We need the hidden neck of a desk toy, which joins a two-part head to a collar. Heights count from the floor of the collar's socket, and plan sizes from the neck's axis.

The socket is 24 mm wide and 4.5 deep, with a key 2 mm wide, 2 high and 2 deep at the rear; 2 mm screws come up through its 2 mm floor, 9 mm to each side. The head has a 24.3 mm hole. Its floor carries slotted rails 14.4 mm to each side, open from 7.6 to 10.8 mm up and 7.1 mm fore and aft; the front shell's rails end 9.5 mm up, so there the slot is a notch, open above. Its front shell has screw bosses 9 mm to each side, 12.8 up, with faces 7 forward.

A plug of 7 x 2.8 mm must pass through. The head may be pulled with 90 N, or pushed with 70 N at a point 43 mm to the side and 39.5 up. Build rate: 50,000 a year.

The push twists the neck by 70 x 0.043 = 3 N m. Two wings, 31 mm across and 3 mm thick, lie in the head's rails and take it; over 29 mm that is about 100 N a wing if the flanges gave no help. A toy also gets dropped, so I choose PC-ABS, which is tougher than plain ABS. The twist test comes first.

The body is a hollow drum with 1.8 mm walls, tapered for the mould and chamfered at its foot to enter the socket. A notch fits the key. Two bosses inside take the screws from below, at 45 N each under the 90 N pull, and between them a 12 mm bore passes the plug. The push loads these screws more: it also tips the head, with 70 x 0.0395 = 2.8 N m, and over the socket's edge, 12 mm from their line, that is up to about 115 N each. Some 4 mm of full thread, 2 mm across, shears over about 25 mm², so at 5 MPa, which PC-ABS bears.

Two upright flanges, 2 mm thick, are screwed to the front shell. Each has a gusset at its outer edge, clear of the screw head. A slide from the front forms their holes; everything else leaves the mould up or down.

CAD program (build123d, mm):

```python
"""Neck spigot. The floor of the collar's socket, where its foot stands, is at z = 42.5; the rear is +Y."""

from math import radians, tan
from build123d import *

HANDS = (-1, 1)
UP = (0, 0, 1)
DOWN = (0, 0, -1)
AFT = (0, 1, 0)
RIB = 1.1
RIB_DRAFT = 0.6
SLOT_LEAD = 0.6
LONG_SCREW = 8
PILOT_D = 1.65
CLEAR_D = 2.2
BOSS_D = 4.1
LEAD_IN = 0.3
SPIGOT_D, SPIGOT_FOOT_Z, SPIGOT_TOP_Z, SPIGOT_WALL, WIRE_BORE = 24, 42.5, 51.3, 1.8, 12  # the bore passes the harness's plug
WING_SPAN, WING_ROOT_X, WING_W, WING_T, WING_Z = 31, 8.5, 14, 3, 50.2  # the spigot's wings key it against twist
NECK_SCREWS = [(hand * 9, 0) for hand in HANDS]
NECK_KEY_W, NECK_KEY_H = 2, 2
FLANGE_Y, FLANGE_T, FLANGE_W, FLANGE_TOP_Z = -7, 2, 7, 58.5  # the spigot's two upright flanges
FLANGE_SCREWS = [(hand * 9, 55.3) for hand in HANDS]
STANDING = Align.CENTER, Align.CENTER, Align.MIN


def slope(degrees):
    return tan(radians(degrees))


def level(z):
    return Plane.XY.offset(z)


def pin(start, way, length, d, draft=0.0):
    """A round boss or hole that widens by its draft as it runs from start along way."""
    plane = Plane(start, z_dir=way)
    return Solid.make_cone(d / 2, d / 2 + length * slope(draft), length, plane) if draft else Solid.make_cylinder(d / 2, length, plane)


def pilot(start, way, depth):
    """The hole for a thread-forming screw, with its lead-in."""
    return pin(start, way, depth, PILOT_D, -RIB_DRAFT).fuse(pin(start, way, 2 * LEAD_IN, PILOT_D + 2 * LEAD_IN, -45))


def block(plane, w, h, length, draft=RIB_DRAFT):
    """A rib or slot of w x h on the plane that widens by its draft along the plane's normal."""
    more = 2 * length * slope(draft)
    return Solid.make_loft([Wire.make_rect(w, h, plane), Wire.make_rect(w + more, h + more, plane.offset(length))], ruled=True)


def flange_holes():
    return [pin((x, FLANGE_Y - 1, z), AFT, FLANGE_T + 2, CLEAR_D) for x, z in FLANGE_SCREWS]


def wire_bore(top, deep):
    """The harness's way down through a floor at that height, with a lead-in for its plug."""
    return [pin((0, 0, top), DOWN, deep, WIRE_BORE), pin((0, 0, top - SLOT_LEAD), UP, SLOT_LEAD, WIRE_BORE, 45)]


holes = True

long = SPIGOT_TOP_Z - SPIGOT_FOOT_Z
with BuildPart() as spigot:
    add(pin((0, 0, SPIGOT_TOP_Z), DOWN, long, SPIGOT_D, -RIB_DRAFT))
    chamfer(spigot.edges().sort_by(Axis.Z)[0], LEAD_IN)
    add(pin((0, 0, SPIGOT_FOOT_Z), UP, long - SPIGOT_WALL, SPIGOT_D - 2 * SPIGOT_WALL, -RIB_DRAFT), mode=Mode.SUBTRACT)
    add([pin((x, y, SPIGOT_FOOT_Z), UP, long - 1, BOSS_D, RIB_DRAFT) for x, y in NECK_SCREWS])
    add([pilot((x, y, SPIGOT_FOOT_Z), UP, LONG_SCREW - 0.7) for x, y in NECK_SCREWS], mode=Mode.SUBTRACT)
    with BuildSketch(level(WING_Z)):
        RectangleRounded(WING_SPAN, WING_W, 0.5)
    extrude(amount=SPIGOT_WALL)
    with BuildSketch(level(WING_Z)):
        RectangleRounded(WING_SPAN, WING_W, 0.5)
        Rectangle(2 * WING_ROOT_X, WING_W, mode=Mode.SUBTRACT)
    extrude(amount=WING_T)
    add(wire_bore(WING_Z + SPIGOT_WALL, 2 * SPIGOT_WALL), mode=Mode.SUBTRACT)
    with Locations((0, SPIGOT_D / 2 - 1, SPIGOT_FOOT_Z)):
        Box(NECK_KEY_W + 0.2, 4, NECK_KEY_H + 0.3, align=STANDING, mode=Mode.SUBTRACT)
    # the flanges that are screwed to the front shell, each with a gusset
    high = FLANGE_TOP_Z - SPIGOT_TOP_Z
    for hand, (x, _) in zip(HANDS, FLANGE_SCREWS):
        add(block(Plane((x, FLANGE_Y + FLANGE_T / 2, SPIGOT_TOP_Z)), FLANGE_W, FLANGE_T + 0.1, high, -RIB_DRAFT))
        with BuildPart():
            add(block(Plane((x + hand * (FLANGE_W / 2 - 0.8), FLANGE_Y + 4.5, SPIGOT_TOP_Z)), RIB + 0.1, 7, high, -RIB_DRAFT))
            split(bisect_by=Plane((0, FLANGE_Y + 8, SPIGOT_TOP_Z + 1.2), z_dir=(0, -1, -1.2)))
    if holes:
        add(flange_holes(), mode=Mode.SUBTRACT)

result = spigot.part
```
